A small positioning robot has two toothed-belt drives. Each belt returns round an idler wheel on a fixed upright shaft, and that shaft is the part to design. Heights are from the top face of the tensioning slide that carries it.

- The slide is aluminium, 5 mm thick, with a hole reamed to 4.00 mm right through. It slides on its underside, so nothing may stick out there.
- The wheel turns on two ball bearings side by side: bore 4, each 4 wide, inner-ring shoulder 5.6 in diameter. They occupy heights 2.5 to 10.5, with the belt's middle at 6.5.
- The belt pulls sideways with up to 190 N.
- A moving part passes over at height 13.
- A worn wheel must come off upwards without removing the shaft.
- Indoor use; 1,000 a year.

The belt load sets the material. At the slide's face, 190 N x 6.5 mm bends a 4 mm shaft with about 197 MPa, right at a corner, so I use 42CrMo4, turned and blackened.

The lower end is 4.03 in diameter and 4.8 long, with a lead-in. It presses into the 4.00 hole with 0.03 interference and stops 0.2 short of the slide's underside. A collar 5.6 in diameter and 2.5 high rests on the slide. It sets the press depth, and it carries the inner ring at the right height without touching the outer one.

Above it, a 4 mm journal 8.1 long takes the 8 mm of bearings with 0.1 play. A groove 3.2 in diameter holds a wire snap ring, which pushes on from above and comes off the same way; an ordinary M4 nut, 3.2 high, would not fit in the 2.5 above the bearings. The shaft ends at 12.3, 0.7 below the passing part. The bearing end is turned first and parted off, then the pressed end is finished.

The model, in CadQuery:

```python
"""Idler shaft. The slide lies in a pocket 3 deep, and z = 0 is the face round that pocket, 2 below the slide's top face: each z here is 2 more than the height in the brief."""

import cadquery as cq

BELT_Z = 8.5
POCKET = 3
SLIDE_T = 5
IDLER_BEARING = (4, 9, 4, 5.6)  # the idler's two 684 bearings: bore, outside, width, and the inner ring's shoulder
CLIP_GROOVE, CLIP_T = 3.2, 0.8  # DIN 7993 A: a wire ring, pushed on along the shaft
PRESS = 0.03  # interference of the idler's shaft
IDLER_SEAT, CLIP_Z = BELT_Z - IDLER_BEARING[2], BELT_Z + IDLER_BEARING[2] + 0.1


def idler_shaft_profile():
    """Radius and height, from the pressed end up."""
    r, collar, foot, clip = IDLER_BEARING[0] / 2, IDLER_BEARING[3] / 2, SLIDE_T - POCKET, CLIP_Z
    tight, start, end = r + PRESS / 2, 0.2 - POCKET, clip + 1.7
    return [(tight - 0.3, start), (tight, start + 0.5), (tight, foot), (collar, foot), (collar, IDLER_SEAT), (r, IDLER_SEAT), (r, clip), (CLIP_GROOVE / 2, clip),
            (CLIP_GROOVE / 2, clip + CLIP_T + 0.05), (r, clip + CLIP_T + 0.05), (r, end - 0.3), (r - 0.3, end)]


profile = idler_shaft_profile()
result = (
    cq.Workplane("XZ")
    .polyline([(0, profile[0][1]), *profile, (0, profile[-1][1])])
    .close()
    .revolve(360, (0, 0), (0, 1))
)
```
